- Output face and hollow shaft of a motor; 2.5 N m peak, 10 N payload. Passes a 25 mm loom, 1 mm clear around.
- Heights from the module's rear face; output face at 31.
- Customer's part: 34 mm spigot, 3 mm long; four M3 on a 45 mm circle, entering 4.5 mm.
- Bearings: 35 mm bore, inner rings 37.8 mm outside, stacked from 10 to 23, clamped upward with 3.4 kN by an M34 × 0.5 ring at 3–7. The encoder hub between ring and bearings, at 7–10, needs a fixed angle; its web, at 7–7.8, reaches in to the thread.
- Steel yoke: 76 mm bore, 79 mm outside, top at 30.2.
- 42 magnets inside it, 4.2 mm wide, radius 36–38, tops at 26.4; evenly spaced.
- Fixed parts: bearing tube to 23, 49.9 mm across; stator, 50 mm bore, 71.2 mm outside, to 25.9; coils to 27.9, radius 27–35; cover recess 33.6 mm wide, floor at 1.0, rim at 2.1.
- 1,500 a year.

Making face and shaft in one piece keeps the output square to the bearings and leaves no joint in the bore. It is 6061-T6, turned from bar with journal, thread and spigot in one chucking, then milled, tapped and anodised.

The 31 mm bore leaves a 2 mm wall under the bearings. At the thread root about 120 mm² remains, so the clamp force gives 3400/120 = 28 MPa. The bearings stop against a 37.6 mm shoulder at height 23. A flat across the thread sets the encoder hub's angle.

Over the coils the plate is 2 mm thick and clears them by 1.1 mm. Nearer the axis a 49.2 mm hub turns inside the stator's bore. It gives the output holes depth: they are drilled 6.5 mm and keep a 1 mm floor, so no chips or screws reach the motor.

The 75.95 mm spigot takes the yoke. Its end is a comb of 42 gaps, 4.28 mm wide and 3.4 mm deep, which space the magnets and hold them upright.

The part in CadQuery (millimetres):

```python
"""Rotor cap."""

import cadquery as cq

OUTER_D = 79
HEIGHT = 31
BORE_D = 31
PILOT_D = 34
PILOT_Z = 27.3
PILOT_CHAMFER = 0.8
LIP_Z = 30.2
LIP_CHAMFER = 0.4
SEAM_EDGE = 0.1
LEAD_IN = 0.3
OUTPUT_PCD = 45  # output flange: 4 x M3, ISO 261, blind; screws enter 4.5, and 5 at most
OUTPUT_THREAD = 3
OUTPUT_CORE = 2.5
OUTPUT_TAPPED = 5.75
OUTPUT_DRILLED = 6.5  # to a flat floor
BEARING_BORE = 35
BEARING_W = 5
JOURNAL_D = BEARING_BORE - 0.01
UPPER_BEARING_Z = 18
SHOULDER_Z = UPPER_BEARING_Z + BEARING_W
SHOULDER_D = 37.6
HUB_D = 52
HUB_STEP_Z = 26.2
HUB_NOSE_D = 49.2  # it turns inside the stator's bore
HUB_Z = 23.5
PLATE_Z = 29
YOKE_BORE = 76
SPIGOT_D = YOKE_BORE - 0.05  # bonded; the aluminium takes up this play as it warms
SPIGOT_BORE = 72.4
POLES = 42
MAGNET_W = 4.2
MAGNET_BORE = 72
MAGNET_TOP = 26.4
COMB_GAP = MAGNET_W + 0.08
JOURNAL_END_Z = 8.1
JOURNAL_LEAD_IN = 0.5
LOCK_THREAD = 34  # M34 x 0.5
THREAD_Z = 2.6
FLAT_R = 16.5  # a flat across the thread clocks the encoder hub
FLAT_TOP = 8.4
SHAFT_END_D = 32.8
SHAFT_END_Z = 1.4


def half_section(corners):
    """Half of a turned section, from corners (diameter, z) or (diameter, z, chamfer)."""
    points = []
    for i, (d, z, *size) in enumerate(corners):
        corner = cq.Vector(d / 2, z)
        if size:
            for near in (corners[i - 1], corners[(i + 1) % len(corners)]):
                edge = cq.Vector(near[0] / 2, near[1]) - corner
                points.append(corner + edge.normalized() * size[0])
        else:
            points.append(corner)
    return cq.Workplane("XZ").polyline(points).close()


cap = half_section([
    (BORE_D, SHAFT_END_Z, LEAD_IN), (SHAFT_END_D, SHAFT_END_Z, LEAD_IN), (SHAFT_END_D, THREAD_Z),
    (LOCK_THREAD, THREAD_Z, LEAD_IN), (LOCK_THREAD, JOURNAL_END_Z), (JOURNAL_D, JOURNAL_END_Z + JOURNAL_LEAD_IN),
    (JOURNAL_D, SHOULDER_Z), (SHOULDER_D, SHOULDER_Z), (SHOULDER_D, HUB_Z), (HUB_NOSE_D, HUB_Z),
    (HUB_NOSE_D, HUB_STEP_Z), (HUB_D, HUB_STEP_Z), (HUB_D, PLATE_Z),
    (SPIGOT_BORE, PLATE_Z), (SPIGOT_BORE, SHOULDER_Z), (SPIGOT_D, SHOULDER_Z, LEAD_IN), (SPIGOT_D, LIP_Z),
    (OUTER_D, LIP_Z, SEAM_EDGE), (OUTER_D, HEIGHT, LIP_CHAMFER),
    (PILOT_D, HEIGHT, PILOT_CHAMFER), (PILOT_D, PILOT_Z), (BORE_D, PILOT_Z, LEAD_IN),
]).revolve(360, (0, 0, 0), (0, 1, 0))

cap = cap.cut(
    cq.Workplane(origin=(FLAT_R, 0, 0))
    .box(LOCK_THREAD, LOCK_THREAD, FLAT_TOP, centered=(False, True, False))
)

# A comb in the spigot's end, with a lead-in to each gap, spaces the magnets and holds them upright
flank = [(COMB_GAP / 2 + LEAD_IN, SHOULDER_Z), (COMB_GAP / 2, SHOULDER_Z + LEAD_IN), (COMB_GAP / 2, MAGNET_TOP)]
gap = (
    cq.Workplane("YZ")
    .workplane(offset=MAGNET_BORE / 2)
    .polyline(flank + [(-y, z) for y, z in reversed(flank)])
    .close()
    .extrude((YOKE_BORE - MAGNET_BORE) / 2)
    .val()
)
cap = cap.cut(cq.Workplane().polarArray(0, 0, 360, POLES).eachpoint(lambda loc: gap.moved(loc)))

result = (
    cap.faces(">Z")
    .workplane(origin=(0, 0, HEIGHT))
    .polarArray(OUTPUT_PCD / 2, 0, 360, 4)
    .cskHole(OUTPUT_THREAD, OUTPUT_THREAD + 2 * LEAD_IN, 90, OUTPUT_TAPPED)
    .polarArray(OUTPUT_PCD / 2, 0, 360, 4)
    .hole(OUTPUT_CORE, OUTPUT_DRILLED)
)
```
